The cover of a benchtop mini centrifuge lets the user watch six tubes spin and must hold back a loose one (3 g at 21 m/s). It is wiped with 70% ethanol. Datum: bench under the spin axis; y back, z up, in mm.

- Seat: a ledge at z 52, from y -75.3 to 51 and x ±59.1.
- Inside: the tubes sweep a radius of 45 at z 66; the rotor's top is at z 95.5. Overall height at most 130.
- Hinge: 2 mm pin at y 55, z 57.3; gaps between the lugs at x 8.7 to 23.1, either side. A stop on the ledge (rear face y 53.2, top z 54) must hold it open at 100 degrees.
- Latch: a sprung catch in a notch 19.2 wide, edge at y -74.3, underside z 43.1.
- Locating dimple at (25.5, -68.8): 7 across at z 56, 5.8 at its floor, z 49.5. A lifting spring, 3.4 across and 8.5 long when shut, stands on that floor.
- Switch lever at (-37, -57), to be pressed to z 44.3 through a hole 4.4 x 6.6, long side along the rim.
- 20,000 a year.

Seeing the tubes and stopping one that carries about 0.7 J calls for a clear, tough plastic. Polycarbonate, 2.2 mm thick, is both; how it bears years of wiping with ethanol is to be tested. It is injection-moulded with the sprue on the crown, so that the melt spreads evenly to the rim; a thickened lens under the gate feeds it.

Everything that works with the base is moulded on. The tongue at the front carries a barb that the catch overlaps by 0.8 mm; the pressed catch sinks by about 0.3 mm before it clears the barb, so the barb lies 0.3 mm lower and its top falls by 7 degrees toward the tip, another 0.1 mm. The post is 5.8 mm across and fits the dimple with about 0.1 mm a side. Its bore grips the spring's end coils over 1 mm and leaves the others free. The finger ends at z 44.3, where it holds the lever down.

Two knuckles, 13.8 mm long, turn on the pin with 0.25 mm of play. Their bores are made of slots from above and below, so they need no side core. The barb does need a lifter in the mould's core, as it stands 1.6 mm inward of the tongue's inner face. Short heels meet the stops at 100 degrees.

CAD program (CadQuery, mm):

```python
"""Dome."""

import math
import cadquery as cq

WALL = 2.2
DRAFT, RIB_DRAFT = 1, 0.6
LEDGE_Z = 52
FLARE = 11.5  # lean of the walls
FRONT_Y, FRONT_R = -75.3, 210
REAR_Y, REAR_R = 51, 180
SIDE_X, SIDE_Y, SIDE_R = 59.5, 42, 275
FRONT_CORNER, REAR_CORNER = 16, 19
HINGE_Y, HINGE_Z = 55, 57.3
HINGE_R = 3
HINGE_PLAY = 0.3
MID_LUG_X = 8.7
LUG_X0 = 23.1
PIN_D = 2
PIN_PLAY = 0.25
HEEL_L = 4.8
HEEL_DROP = 1
WEB_T = 4
TAB_ROOT_Y = -69.4
CATCH_Y = -74.3
CATCH_Z = 43.1
TONGUE_W, TONGUE_Z = 16.4, 41.5
BARB_GRIP, BARB_PLAY, BARB_SLOPE = 0.8, 0.3, 7
POST_AT, POST_D, POST_BORE, POST_CORE = (25.5, -68.8), 5.8, 3.6, 2.6
POST_Z = 50
DIMPLE_Z = 49.5
LEAD_IN = 0.6
SPRING_D = 3.4
SPRING_L = 8.5
SPRING_GRIP, SPRING_SEAT_L = 0.08, 1  # its end coils wind in a little and are tight in the post
FINGER_Y, FINGER_INSET, FINGER_T, FINGER_W = -58, 3.5, 2, 4.6
FINGER_Z = 44.3
DOME_ROWS = [(LEDGE_Z, FRONT_Y, REAR_Y, SIDE_X, 0), (62, -73, 50.6, 57.9, 0.05), (71.5, -69.5, 49.8, 56, 0.13),
             (81, -64.5, 48, 53.3, 0.25), (91, -57, 44.5, 48.8, 0.4), (98.5, -49.5, 40.3, 43.3, 0.55),
             (105, -41, 34.5, 36.3, 0.68), (110.3, -31.5, 26.5, 28, 0.79), (114.2, -21.5, 16, 18, 0.88),
             (115.9, -15.3, 4.5, 10, 0.95), (116.4, -11.5, -7.5, 2, 1)]
PIP_D, PIP_H, LENS_D = 5, 0.7, 8
CROWN = cq.Vector(0, (DOME_ROWS[-1][1] + DOME_ROWS[-1][2]) / 2, DOME_ROWS[-1][0])
KNUCKLE_X0, KNUCKLE_X1 = MID_LUG_X + HINGE_PLAY, LUG_X0 - HINGE_PLAY


def tan(angle):
    return math.tan(math.radians(angle))


def flare(z):
    """How far the housing's wall stands outside the ledge's outline at height z."""
    return (LEDGE_Z - z) * tan(FLARE)


def on_side(y, inset, z, hand=1):
    """A plane inside the right (1) or left (-1) side arc, its x axis pointing outward and its normal down."""
    a = math.asin((y - SIDE_Y) / SIDE_R)
    x = SIDE_X - SIDE_R + (SIDE_R - inset) * math.cos(a)
    return cq.Plane(origin=(hand * x, SIDE_Y + (SIDE_R - inset) * math.sin(a), z),
                    xDir=(hand * math.cos(a), math.sin(a), 0), normal=(0, 0, -1))


def corner_arc(end, end_r, r, grow, way):
    """Where the arc round a right corner meets the rear (1) or front (-1) arc, and where it meets the side arc."""
    side = cq.Vector(SIDE_X - SIDE_R, SIDE_Y, 0)
    span = (side - end).Length
    u = (side - end).normalized()
    along = ((end_r - r) ** 2 - (SIDE_R - r) ** 2 + span ** 2) / (2 * span)
    across = way * math.sqrt((end_r - r) ** 2 - along ** 2)
    center = end + u * along + cq.Vector(u.y, -u.x, 0) * across
    return [center + (center - c).normalized() * (r + grow) for c in (end, side)]


def outline(grow=0):
    """The right half of the ledge's outline, grown all round, from the rear to the front."""
    rear = corner_arc(cq.Vector(0, REAR_Y - REAR_R, 0), REAR_R, REAR_CORNER, grow, 1)
    front = corner_arc(cq.Vector(0, FRONT_Y + FRONT_R, 0), FRONT_R, FRONT_CORNER, grow, -1)
    at, way = cq.Vector(0, REAR_Y + grow, 0), cq.Vector(1, 0, 0)
    edges = []
    for end in (*rear, *front[::-1], cq.Vector(0, FRONT_Y - grow, 0)):
        edges.append(cq.Edge.makeTangentArc(at, way, end))
        at, way = end, edges[-1].tangentAt(1)
    return cq.Wire.assembleEdges(edges)


def pin_slot(x0, x1, d, way):
    """A slot that ends round the hinge pin and opens upward (1) or downward (-1). Slots from both sides make the bore."""
    depth = 8
    mouth = d / 2 + depth * tan(DRAFT)
    return (
        cq.Workplane("YZ", origin=(x0, HINGE_Y, HINGE_Z))
        .moveTo(-d / 2, 0)
        .threePointArc((0, -way * d / 2), (d / 2, 0))
        .lineTo(mouth, way * depth)
        .lineTo(-mouth, way * depth)
        .close()
        .extrude(x1 - x0)
    )


def boss(at, z0, z1, d, pilot):
    """A boss from its root at z0 to its end at z1, cored to the root."""
    high, grow = abs(z1 - z0), abs(z1 - z0) * tan(RIB_DRAFT)
    end, way = cq.Vector(*at, z1), cq.Vector(0, 0, z0 - z1)
    post = cq.Workplane(obj=cq.Solid.makeCone(d / 2, d / 2 + grow, high, end, way))
    return post.cut(cq.Workplane(obj=cq.Solid.makeCone(pilot / 2, pilot / 2 - grow, high, end, way)))


def cone(r0, r1, high, at):
    """An upright cone that stands on the given point."""
    return cq.Workplane(obj=cq.Solid.makeCone(r0, r1, high, cq.Vector(at), cq.Vector(0, 0, 1)))


def dome_body(inset=0):
    """The dome's solid form, lofted through its rows; taken in by a wall it is the room inside."""
    rim = outline(-inset)
    box = rim.BoundingBox()
    right = [cq.Vector(p.x / box.xmax, 2 * (p.y - box.center.y) / box.ylen, 0)
             for p in rim.positions([k / 30 for k in range(31)])]
    left = [cq.Vector(-p.x, p.y, 0) for p in right]
    unit = left[:-1] + right[:0:-1]
    sections = []
    for k, (z, front, rear, half, blend) in enumerate(DOME_ROWS):
        below, above = DOME_ROWS[max(k - 1, 0)], DOME_ROWS[min(k + 1, len(DOME_ROWS) - 1)]
        lean = math.atan2(below[3] - above[3], above[0] - below[0]) if k else 0
        step = inset * math.cos(lean)
        shape = [p * (1 - blend) + p.normalized() * blend for p in unit]
        points = [cq.Vector((half - step) * p.x, (front + rear) / 2 + ((rear - front) / 2 - step) * p.y,
                            z - inset * math.sin(lean)) for p in shape]
        spline = cq.Edge.makeSpline(points, periodic=True, parameters=list(range(61)))
        sections.append(cq.Wire.assembleEdges([spline]))
    return cq.Workplane(obj=cq.Solid.makeLoft(sections))


def tongue_y(z):
    """The outer face of the latch tongue, which carries on the dome's slope."""
    return FRONT_Y - 0.1 - flare(z)


def make_tongue():
    """The latch tongue with its barb, whose top falls away as the pressed catch does."""
    barb_y, barb_z = CATCH_Y + BARB_GRIP, CATCH_Z - BARB_PLAY
    inner = tongue_y(barb_z) + WALL
    tip, foot = [(y, barb_z - (y - CATCH_Y) * tan(BARB_SLOPE)) for y in (barb_y, inner)]
    blade = (
        cq.Workplane("XZ", origin=(0, TAB_ROOT_Y, 0))
        .polyline([(-TONGUE_W / 2 + 0.6, TONGUE_Z), (TONGUE_W / 2 - 0.6, TONGUE_Z),
                   (TONGUE_W / 2, LEDGE_Z), (-TONGUE_W / 2, LEDGE_Z)])
        .close()
        .extrude(10)
        .edges("|Y").edges("<Z")
        .fillet(1.5)
    )
    return (
        cq.Workplane("YZ")
        .polyline([(tongue_y(LEDGE_Z), LEDGE_Z), (tongue_y(TONGUE_Z), TONGUE_Z), (barb_y - 0.5, TONGUE_Z),
                   (barb_y, tip[1] - 0.4), tip, foot, (tongue_y(LEDGE_Z) + WALL, LEDGE_Z)])
        .close()
        .extrude(TONGUE_W / 2, both=True)
        .intersect(blade)
    )


def make_knuckles():
    """The knuckles, each on a web from the rear wall."""
    width = KNUCKLE_X1 - KNUCKLE_X0
    heel = [(0, -HEEL_DROP), (HEEL_L, -HEEL_DROP), (HEEL_L, 0.6), (1.1, 2.7)]
    knuckle = (
        cq.Workplane("YZ", origin=(KNUCKLE_X0, 0, 0))
        .polyline([(REAR_Y - WALL, LEDGE_Z), (REAR_Y - 0.1, LEDGE_Z), (REAR_Y, HINGE_Z - WEB_T / 2),
                   (HINGE_Y, HINGE_Z - WEB_T / 2), (HINGE_Y, HINGE_Z + WEB_T / 2), (REAR_Y - 2.4, HINGE_Z + WEB_T / 2)])
        .close()
        .extrude(width)
    )
    hinge = cq.Workplane("YZ", origin=(KNUCKLE_X0, HINGE_Y, HINGE_Z))
    knuckle = knuckle.union(hinge.circle(HINGE_R).extrude(width))
    knuckle = knuckle.union(
        cq.Workplane("YZ", origin=(KNUCKLE_X0, HINGE_Y, HINGE_Z)).polyline(heel).close().extrude(width)
    )
    # The ends open upward, so that the open dome bears on the pin close to the lugs.
    a, b = KNUCKLE_X0 + HINGE_R, KNUCKLE_X1 - HINGE_R
    for x0, x1, way in ((KNUCKLE_X0 - 0.1, a, 1), (b, KNUCKLE_X1 + 0.1, 1), (a, b, -1)):
        knuckle = knuckle.cut(pin_slot(x0, x1, PIN_D + PIN_PLAY, way))
    return knuckle.mirror("YZ", union=True)


def make_dome():
    root = 25
    # the post and the finger's root grow out of the wall
    finger_root = (
        cq.Workplane(on_side(FINGER_Y, FINGER_INSET, LEDGE_Z + root, -1))
        .center(1, 0)
        .rect(FINGER_T + 2 + 2 * root * tan(DRAFT), FINGER_W + 2 * root * tan(DRAFT))
        .extrude(root, taper=DRAFT)
    )
    room = (
        dome_body(WALL)
        .cut(boss(POST_AT, LEDGE_Z + root, LEDGE_Z, POST_D, POST_CORE))
        .cut(finger_root)
        .cut(cone(LENS_D / 2 - 2, LENS_D / 2 + 1, 1.2, CROWN - cq.Vector(0, 0, WALL + 0.8)))  # lens under the gate
    )
    post_end = (
        cq.Workplane("XY", origin=(*POST_AT, POST_Z))
        .circle(POST_D / 2)
        .extrude(LEDGE_Z - POST_Z)
        .faces("<Z").edges()
        .chamfer(LEAD_IN)
    )
    # bore and seat for the lifting spring
    bore = cone(POST_BORE / 2 + 0.05, POST_BORE / 2 - 0.05, SPRING_L - SPRING_SEAT_L, (*POST_AT, DIMPLE_Z))
    seat = cq.Workplane("XY", origin=(*POST_AT, DIMPLE_Z)).circle((SPRING_D - SPRING_GRIP) / 2).extrude(SPRING_L)
    finger = (
        cq.Workplane(on_side(FINGER_Y, FINGER_INSET, LEDGE_Z, -1))
        .rect(FINGER_T, FINGER_W)
        .extrude(LEDGE_Z - FINGER_Z, taper=DRAFT)
        .faces("<Z").edges()
        .chamfer(LEAD_IN)
    )
    return (
        dome_body()
        .cut(room)
        .union(cone(PIP_D / 2 + 0.1, PIP_D / 2, PIP_H + 0.5, CROWN - cq.Vector(0, 0, 0.5)))
        .union(post_end)
        .cut(bore)
        .cut(seat)
        .union(finger)
        .union(make_tongue())
        .union(make_knuckles())
    )


result = make_dome()
```
